In a circuit-board rack, a wall slides by hand across a steel plate. This track guides one slider and gives its pinion a toothed rack. Origin: mid-track on the plate's surface, y along the travel.

- Plate: 1.52 mm thick, with slots (x by y) 5 x 20 at x 0 and 7 x 9 at x -17, each at y 0, ±71 and ±171.
- Slider: its tunnel spans x -21 to 8, 11.5 mm high. Its leg at x 8 to 20 is 38 mm long and must stop after 340 mm of travel. A runner at x -30 to -21.2 continues past the ends.
- Pinion: module 0.8, 20°, 17 teeth, 8 mm wide, at x -14 ±1, axis 9.6 to 9.9 mm up, within y ±179.
- Loads: 25 N along the teeth, 50 N into a stop.
- 10 to 80 °C, no grease, no static charge.
- The same part, turned end for end, serves the opposite side.
- 24,000 a year.

Guide, rack, stops and fastenings come out of one mould, in conductive polypropylene that runs dry. Everything is symmetrical about mid-length, so one tool serves both sides.

The rail is 15 x 11 mm, hollow with 2 mm walls, since a solid one would sink and warp. With the rack beside it the track is 28 mm wide, 0.5 mm clear of the tunnel on each side. With 25 N at its tip, a tooth sees 6 x 25 x 1.8 / (8 x 1.9²) = 9 MPa.

Stop walls stand 378 mm apart: 340 mm of travel plus the 38 mm leg. They reach out only on the side away from the rack, so the runner can pass.

Five hooks snap into the plate. They hang from the rail's top, which makes them long enough to flex. A window over each barb lets the mould form it without a slide.

The middle peg fits closely and sets the teeth's position. The outer pegs have 1.2 mm at each end, because 171 mm of plastic grows 171 x 0.0001 x 60 = 1 mm.

The model, in CadQuery:

```python
"""Track. A hollow guide rail with a rack beside it and a stop wall at each end."""

from math import pi, radians, tan
import cadquery as cq

DRAFT = 1
EDGE = 0.5
SHEET = 1.52
PLAY = 0.2
GROWTH = 1.2
TRACK_L = 378
HOOKS = (-171, -71, 0, 71, 171)
RAIL_W, RAIL_H, RAIL_T = 15, 11, 2
END_T, END_X = 4, 17
HOOK_SLOT_W = 5
HOOK_L = 18
HOOK_DRAFT = 3
HOOK_T, BARB, BARB_H = 1.6, 0.7, 1.8
PEG_X, PEG_SLOT_W, PEG_SLOT_L, PEG_H = -17, 7, 9, 2.3
MODULE = 0.8
PRESSURE = 20
BACKLASH = 0.16
RACK_BASE = 1.8
SLIDER_D = 20
KEY_L = TRACK_L - SLIDER_D
RACK_X = PEG_X - PEG_SLOT_W / 2


def drafted_block(width, length, height, angle=DRAFT):
    """A block standing on the XY plane, its four sides leaning in by the draft angle."""
    inset = height * tan(radians(angle))
    return cq.Workplane("XZ").wedge(
        width, height, length, inset, inset, width - inset, length - inset, centered=(True, False, True)
    )


def hook_prism(profile):
    """A profile across the rail, run along it for the drafted length of a snap hook."""
    envelope = (
        drafted_block(RAIL_W, HOOK_L, 2 * RAIL_H, HOOK_DRAFT)
        .rotate((0, 0, 0), (1, 0, 0), 180)
        .translate((0, 0, RAIL_H))
    )
    return cq.Workplane("XZ").polyline(profile).close().extrude(HOOK_L, both=True).intersect(envelope)


CATCH_X, CATCH_Z = HOOK_SLOT_W / 2 - 0.05, -SHEET - PLAY
HOOK_FACE = [(CATCH_X + BARB, CATCH_Z), (CATCH_X, CATCH_Z), (CATCH_X - 0.05, 0), (-2, RAIL_H - RAIL_T), (-2.1, RAIL_H)]
HOOK_WINDOW = HOOK_FACE + [(CATCH_X + 2 * BARB, RAIL_H)]
HOOK = HOOK_FACE + [(-2.1 - HOOK_T, RAIL_H), (-2 - HOOK_T, RAIL_H - RAIL_T), (CATCH_X - HOOK_T, -0.5),
                    (CATCH_X - 1.2, CATCH_Z - BARB_H), (CATCH_X - 0.3, CATCH_Z - BARB_H)]


def rail_hollow():
    return drafted_block(RAIL_W - 2 * RAIL_T, TRACK_L, RAIL_H - RAIL_T)


tooth_pitch, flank = pi * MODULE, tan(radians(PRESSURE))

# rail and stop walls
track = drafted_block(RAIL_W, TRACK_L + 2 * END_T, RAIL_H)
end_wall = drafted_block(END_X + RAIL_W / 2, END_T, RAIL_H)
for s in (-1, 1):
    track = track.union(end_wall.translate(((END_X - RAIL_W / 2) / 2, s * (TRACK_L + END_T) / 2, 0)))

# rack
count = 2 * int(KEY_L / 2 / tooth_pitch) + 5
rack_end = count * tooth_pitch / 2
tooth_h = 2.25 * MODULE
root = ((tooth_pitch - BACKLASH) / 2 + 2.5 * MODULE * flank) / 2
tip = root - tooth_h * flank
outline = [(-rack_end, 0), (-rack_end, RACK_BASE)]
for i in range(count):
    y = (i - (count - 1) / 2) * tooth_pitch
    outline += [(y - root, RACK_BASE), (y - tip, RACK_BASE + tooth_h),
                (y + tip, RACK_BASE + tooth_h), (y + root, RACK_BASE)]
outline += [(rack_end, RACK_BASE), (rack_end, 0)]
rack = (
    cq.Workplane("YZ", origin=(RACK_X, 0, 0))
    .polyline(outline)
    .close()
    .extrude(-RACK_X - (RAIL_W - RAIL_T) / 2)
)
track = track.union(rack).cut(rail_hollow())

# snap hooks
window, hook = hook_prism(HOOK_WINDOW), hook_prism(HOOK)
for y in HOOKS:
    track = track.cut(window.translate((0, y, 0))).union(hook.translate((0, y, 0)))

# the middle peg sets the rack's phase; the others leave room to grow
for y in HOOKS:
    peg = (
        cq.Workplane("XY")
        .sketch()
        .rect(PEG_SLOT_W - PLAY, PEG_SLOT_L - (2 * GROWTH if y else PLAY))
        .vertices()
        .fillet(1)
        .finalize()
        .extrude(-PEG_H, taper=DRAFT)
        .faces("<Z")
        .edges()
        .chamfer(EDGE)
    )
    track = track.union(peg.translate((PEG_X, y, 0)))

result = track
```
